A hydraulic brake's piston is drawn back by a flat spring disc, 0.8 mm thick with a bore of 56, and this part clamps the disc's inner edge to a fixed boss 84 mm across. The boss has twelve M5 threads on a 68 circle from 0°, and on the same circle six 5 mm dowels from 15°, which locate the spring and stand 2.2 mm above it. The spring must be held flat out to 80 mm across; beyond that it bends 0.2 to 0.45 mm toward this part at every clamping, while a 50 mm shaft turns in the middle and screw heads on it pass 6.15 mm above the spring, all in gear oil; two brakes a table make 60 a year.

The spring bends over this ring's edge each time the brake closes, and a sharp corner there would mark it and start a crack. The edge that faces the spring is therefore rounded by 1 mm. The ring is 82 mm across, so that its flat face ends at 80, where the spring's free part is to begin.

It is laser-cut from 2 mm C45, and the edge is rounded afterwards. The thickness spreads the load of the twelve M5 screws between their heads. With button heads of 2.75 mm, the stack is 4.75 high and leaves 1.4 mm below the turning screw heads.

The bore matches the spring's 56 and clears the shaft by 3 mm. All eighteen holes are 5.5 mm: the dowels pass through with play, and bear on the spring alone. Between neighbouring holes 3.4 mm of steel remains.

CAD program (CadQuery, mm):

```python
"""Rotary inner backing."""

import cadquery as cq

CLEARANCE = {5: 5.5}

rim = 150  # inside diameter of the piston's face, which pinches the brake disc on the turning shaft
SPRING_SPAN, BACKING_WIDTH, BACKING_T = 22, 12, 2  # the spring disc flexes between two backing rings, from 260 to 590 N/mm2
CLAMP_R = 1  # on the two edges that it bends over: the inner backing's and the piston's ledge's
SPRING_SCREW, SPRING_SCREWS = 5, 12  # size and count on each ring
BOSS_DOWELS = 6

piston_circle = rim - 2 - BACKING_WIDTH
boss_circle = piston_circle - 2 * (BACKING_WIDTH + SPRING_SPAN)

d, bore = boss_circle + BACKING_WIDTH + 2 * CLAMP_R, boss_circle - BACKING_WIDTH
ring = (
    cq.Workplane("XY")
    .circle(d / 2)
    .circle(bore / 2)
    .extrude(BACKING_T)
    .faces("<Z")
    .edges(cq.selectors.RadiusNthSelector(-1))
    .fillet(CLAMP_R)
)

boss_screws = (
    cq.Workplane("XY")
    .polarArray(boss_circle / 2, 0, 360, SPRING_SCREWS)
    .circle(CLEARANCE[SPRING_SCREW] / 2)
    .extrude(BACKING_T)
)
boss_dowels = (
    cq.Workplane("XY")
    .polarArray(boss_circle / 2, 180 / SPRING_SCREWS, 360, BOSS_DOWELS)
    .circle(CLEARANCE[SPRING_SCREW] / 2)
    .extrude(BACKING_T)
)

result = ring.cut(boss_screws).cut(boss_dowels)
```
